- Joins a robot's last wrist to a force sensor and houses a small circuit board.
- Datum: tool face, heights measured toward the wrist.
- Sensor: 70 mm wide, top at 27 mm; six M4 on a 60 mm circle and two 4 mm dowels on 61 mm.
- Tool flange: 89 mm, top at 14.5 mm. It must float free; a sponge ring 2 mm thick seals the slot.
- Board: 72 mm wide, on three M3 posts 6 mm tall.
- Wrist spigot: 80.95 mm, end face at 54.85 mm, eight radial M3 countersunk screws at 58.65 mm, one of them 7° off the 45° pitch so that it fits one way only. A fixed ring starts at 63.25 mm; a rubber band seated on 87.6 mm covers the screws and the gap to it.
- Angled M8 socket on the side at 39.5 mm: 6.5 × 14.5 mm window, two M2 screws 22.4 mm apart.
- Torque: 78 N·m in a hard stop.
- Splashes and grit.
- 4,000 a year.

Sensor seat and wrist bore must share one axis, or the tool runs out. Turning both from 6061 bar secures that, and at 4,000 a year it avoids a casting tool. The two open to opposite ends, so the second must be cut in soft jaws, bored in place, that grip a diameter finished together with the first.

A 7 mm floor, from 27 to 34 mm, carries the sensor below and the board above. A 2 mm deep seat centres the sensor, so the dowels only take torque. A 26 mm hole passes the leads.

Below, the skirt stops 0.5 mm short of the flange, and a ledge inside it leaves 1.4 mm for the sponge. Above, the spigot lands on a 2 mm shoulder inside a rim 3.3 mm thick. The rim ends at 62.55 mm, 0.7 mm from the fixed ring.

The wall round the board is 6 mm thick. A milled flat gives the socket's gasket a level seat and still leaves 3.5 mm.

The model, in FreeCAD:

```python
"""Tool housing."""

import math
import FreeCAD as App
import Part
from FreeCAD import Vector

WRIST_3 = 116.55
PRESS = 0.01
SLIP = 0.025
LEAD = 0.5  # lead-in chamfer
CLEAR = {2: 2.4, 3: 3.4, 4: 4.5, 5: 5.5, 6: 6.6, 8: 9}
SUNK = 2.24  # ISO 10642 head, in diameters
SPIGOT_R = 40.5
RIM_R = 43.8
RIM_END = 3.5
RADIAL_ANGLES = (22, 60, 112, 157, 202, 247, 292, 337)
RADIAL_SCREW = 3
RADIAL_SINK = 0.15
RADIAL_Z = -0.4
GASKET_ROOM = 1.4
POST = 3
SMALL_OUT = 57.5  # from the port's axis to the output seam
SMALL_BAND = 8  # width of the seam band
SMALL_GAP = SMALL_BAND / 2 + 0.2  # half the room that a band covers
TOOL_R = 44.5
TOOL_PLATE, TOOL_FLOOR, TOOL_SEAM = 14.5, (27, 34), WRIST_3 - SMALL_OUT
SENSOR_R = 35
SENSOR_OUT_R = 30
SENSOR_SCREW = 4
SENSOR_PIN = 4
RIM_PIN_ANGLES = (60, 300)
TOOL_HOLE_R = 13
TOOL_SLOT, TOOL_GASKET_R = 0.5, 43  # the flange floats on the sensor; a sponge ring shuts the slot from inside
SOCKET_Z = 39.5
SOCKET_FACE = 42
SOCKET_FLAT = 20
SOCKET_WINDOW = (6.5, 14.5, 2)
SOCKET_SCREW = 2
SOCKET_EARS = ((0, -11.2), (0, 11.2))


def cos(degrees):
    return math.cos(math.radians(degrees))


def sin(degrees):
    return math.sin(math.radians(degrees))


def polar(radius, degrees):
    return radius * cos(degrees), radius * sin(degrees)


def bolt_circle(radius, count, start=0):
    return [polar(radius, start + 360 * k / count) for k in range(count)]


def turned(points):
    """A half section of corners (r, z), revolved about z."""
    corners = [Vector(r, 0, z) for r, z in points]
    face = Part.Face(Part.makePolygon(corners + corners[:1]))
    return face.revolve(Vector(0, 0, 0), Vector(0, 0, 1), 360)


def drill(spots, z, diameter, depth):
    """Holes down from height z."""
    return [Part.makeCylinder(diameter / 2, depth, Vector(x, y, z - depth)) for x, y in spots]


def radial(radius, angles=RADIAL_ANGLES, z=RADIAL_Z):
    along_x = App.Placement(Vector(radius, 0, z), App.Rotation(Vector(0, 1, 0), 90))
    return [App.Placement(Vector(0, 0, 0), App.Rotation(Vector(0, 0, 1), angle)) * along_x for angle in angles]


def radial_holes(seam):
    """Countersunk holes through the rim of a screwed seam."""
    head, hole = SUNK * RADIAL_SCREW / 2, CLEAR[RADIAL_SCREW] / 2
    sink = turned([(0, 0.3), (head + 0.3, 0.3), (hole, hole - head), (hole, -4), (0, -4)])
    return [sink.transformed((seam * place).toMatrix()) for place in radial(RIM_R - RADIAL_SINK)]


SENSOR_OUT = bolt_circle(SENSOR_OUT_R, 6, 30)
TOOL_POSTS = bolt_circle(SENSOR_OUT_R, 3)
RIM_PINS = [polar(SENSOR_OUT_R + 0.5, angle) for angle in RIM_PIN_ANGLES]


def tool_housing_section():
    (under, floor), skirt = TOOL_FLOOR, TOOL_PLATE + TOOL_SLOT
    shoulder, end = TOOL_SEAM - SMALL_GAP, TOOL_SEAM + RIM_END
    return [(TOOL_HOLE_R, under), (SENSOR_R + SLIP, under), (SENSOR_R + SLIP, under - 2), (SPIGOT_R, under - 4), (SPIGOT_R, TOOL_PLATE + GASKET_ROOM),
            (TOOL_GASKET_R, TOOL_PLATE + GASKET_ROOM), (TOOL_GASKET_R, skirt), (TOOL_R - LEAD, skirt), (TOOL_R, skirt + LEAD), (TOOL_R, shoulder),
            (RIM_R, shoulder), (RIM_R, end), (SPIGOT_R + LEAD, end), (SPIGOT_R, end - LEAD), (SPIGOT_R, shoulder),
            (SPIGOT_R - 2, shoulder), (SPIGOT_R - 2, floor), (TOOL_HOLE_R, floor)]


under, floor = TOOL_FLOOR
housing = turned(tool_housing_section())
cuts = radial_holes(App.Placement(Vector(0, 0, TOOL_SEAM), App.Rotation()))
cuts += drill(SENSOR_OUT, floor, CLEAR[SENSOR_SCREW], floor - under)
cuts += drill(TOOL_POSTS, floor, POST, floor - under)
cuts += drill(RIM_PINS, floor, SENSOR_PIN - 2 * PRESS, floor - under)
for tool in cuts:
    housing = housing.cut(tool)

flat = Part.makeBox(TOOL_R, TOOL_R, SOCKET_FLAT, Vector(-SOCKET_FACE - TOOL_R, -TOOL_R / 2, SOCKET_Z - SOCKET_FLAT / 2))
housing = housing.cut(flat)

height, width, radius = SOCKET_WINDOW
window = Part.makeBox(8, width, height, Vector(-SOCKET_FACE, -width / 2, SOCKET_Z - height / 2))
window = window.makeFillet(radius, [e for e in window.Edges if e.BoundBox.XLength > 4])
housing = housing.cut(window)

for x, y in SOCKET_EARS:
    ear = Part.makeCylinder(SOCKET_SCREW / 2, 8, Vector(-SOCKET_FACE, -y, SOCKET_Z - x), Vector(1, 0, 0))
    housing = housing.cut(ear)

result = housing.removeSplitter()
Part.show(result)
```
